- Ties two toy building blocks together where their grooves face each other.
- Datum: the plane where the blocks touch, at the middle of the grooves' length.
- On each side is a dovetail groove, 9.4 mm at the mouth, widening to 11 mm at 2 mm depth, and 20 mm long. It is parallel for 2.95 mm each side of the middle, then opens at 0.6° toward both ends.
- The blocks must sit face to face and not rattle.
- A child slides it in from either end and out again, with less than 30 N.
- 200,000 a year, for dry indoor use.

The shape follows from the two grooves: a double dovetail, 1.8 mm high each way so that it never bottoms, and 19.8 mm long so that it stays inside the blocks.

What needs deciding is the grip. A close fit on whole flanks would jam or rattle with small moulding errors. So the flanks have 0.1 mm of play, and each carries one 0.5 mm rib without draft, 0.04 mm tight across the pair. I expect about 13 N of drag in each groove, which needs testing with both blocks on: in one block alone the key sinks 0.05 mm deeper and its ribs come free.

Pushed between two blocks that already touch, the key rubs in both grooves at once, and that sets how tight the ribs can be. At 0.06 mm across the pair it would take about 38 N, 8 N over the limit; at 0.04 mm it takes two thirds of that, about 25 N.

Solid, the key would be 3.6 mm thick and would sink. Two windows of 7 × 1.6 mm run through it across the width and leave skins of 1 mm. The ribs sit 1.3 mm up the flanks, clear of the windows, so they bear on firm plastic.

It is injection moulded in ABS. The mould opens across the width, where the dovetail has no undercut. The four corners at each end are cut back as a lead-in.

CAD program (OpenSCAD, mm):

```openscad
// Key.

$fn = 96;

DRAFT = 0.6;
SLOPE = tan(DRAFT);
LEAD_IN = 0.6;
WEB = 1.2;  // between the two windows
BLOCK = 20;
GROOVE_MOUTH = 9.4;
GROOVE_FLOOR = 11;
GROOVE_DEPTH = 2;
TONGUE_HEIGHT = 1.8;
TONGUE_PLAY = 0.1;  // across the flanks
KEY_TIGHT = 0.04;  // interference across the two ribs; both grooves drag at once
CRUSH_RIB = 0.5;  // wide
KEY_RIB = 1.3;  // above the tongue's foot, where it runs clear of the windows
KEY_LENGTH = 19.8;
KEY_WINDOW = [7, 1.6];
WINDOW_RADIUS = 0.4;
eps = 0.01;

neck = dovetail(0, -TONGUE_PLAY);
tip = dovetail(TONGUE_HEIGHT, -TONGUE_PLAY);

// Half the width of the kit's dovetail at a depth from its mouth.
function dovetail(depth, tight = 0) =
    (GROOVE_MOUTH + tight) / 2 + (GROOVE_FLOOR - GROOVE_MOUTH) / 2 * depth / GROOVE_DEPTH;

// Extrudes a section in y and z along x, to both sides.
module along_x(length) {
    rotate([90, 0, 90])
        linear_extrude(length, center = true)
            children();
}

// The section of a dovetail's two side ribs, as one bar across it.
module flank_ribs(tight, height) {
    low = height - CRUSH_RIB / 2;
    high = height + CRUSH_RIB / 2;
    polygon([
        [-dovetail(low, tight), low],
        [dovetail(low, tight), low],
        [dovetail(high, tight), high],
        [-dovetail(high, tight), high]
    ]);
}

// Two dovetails foot to foot, with draft toward both flanks.
module double_dovetail() {
    ridge = TONGUE_HEIGHT + SLOPE * tip;
    end = KEY_LENGTH / 2;
    drafted_end = end - SLOPE * BLOCK / 2;
    intersection() {
        along_x(KEY_LENGTH + 2)
            polygon([
                [neck, 0], [tip, TONGUE_HEIGHT], [0, ridge], [-tip, TONGUE_HEIGHT],
                [-neck, 0], [-tip, -TONGUE_HEIGHT], [0, -ridge], [tip, -TONGUE_HEIGHT]
            ]);
        linear_extrude(BLOCK, center = true)
            polygon([
                [end, 0], [drafted_end, BLOCK / 2], [-drafted_end, BLOCK / 2],
                [-end, 0], [-drafted_end, -BLOCK / 2], [drafted_end, -BLOCK / 2]
            ]);
    }
}

// A window along y that widens from the middle toward both flanks.
module window() {
    for (a = [-90, 90])
        rotate([a, 0, 0])
            hull()
                for (x = [-1, 1], y = [-1, 1])
                    translate([
                        x * (KEY_WINDOW[0] / 2 - WINDOW_RADIUS),
                        y * (KEY_WINDOW[1] / 2 - WINDOW_RADIUS),
                        -eps
                    ])
                        cylinder(
                            h = BLOCK / 2 + eps,
                            r1 = WINDOW_RADIUS - SLOPE * eps,
                            r2 = WINDOW_RADIUS + SLOPE * BLOCK / 2
                        );
}

// A double dovetail, for two grooves that face each other.
module key() {
    difference() {
        union() {
            double_dovetail();
            for (m = [0, 1])
                mirror([0, 0, m])
                    along_x(KEY_LENGTH - 2 * LEAD_IN)
                        flank_ribs(KEY_TIGHT, KEY_RIB);
        }
        // lead-in at the four corners
        for (x = [-1, 1], y = [-1, 1])
            translate([x * KEY_LENGTH / 2, y * tip, 0])
                rotate([0, 0, 45])
                    cube([2 * LEAD_IN, 2 * LEAD_IN, BLOCK], center = true);
        for (x = [-1, 1])
            translate([x * (KEY_WINDOW[0] + WEB) / 2, 0, 0])
                window();
    }
}

key();
```
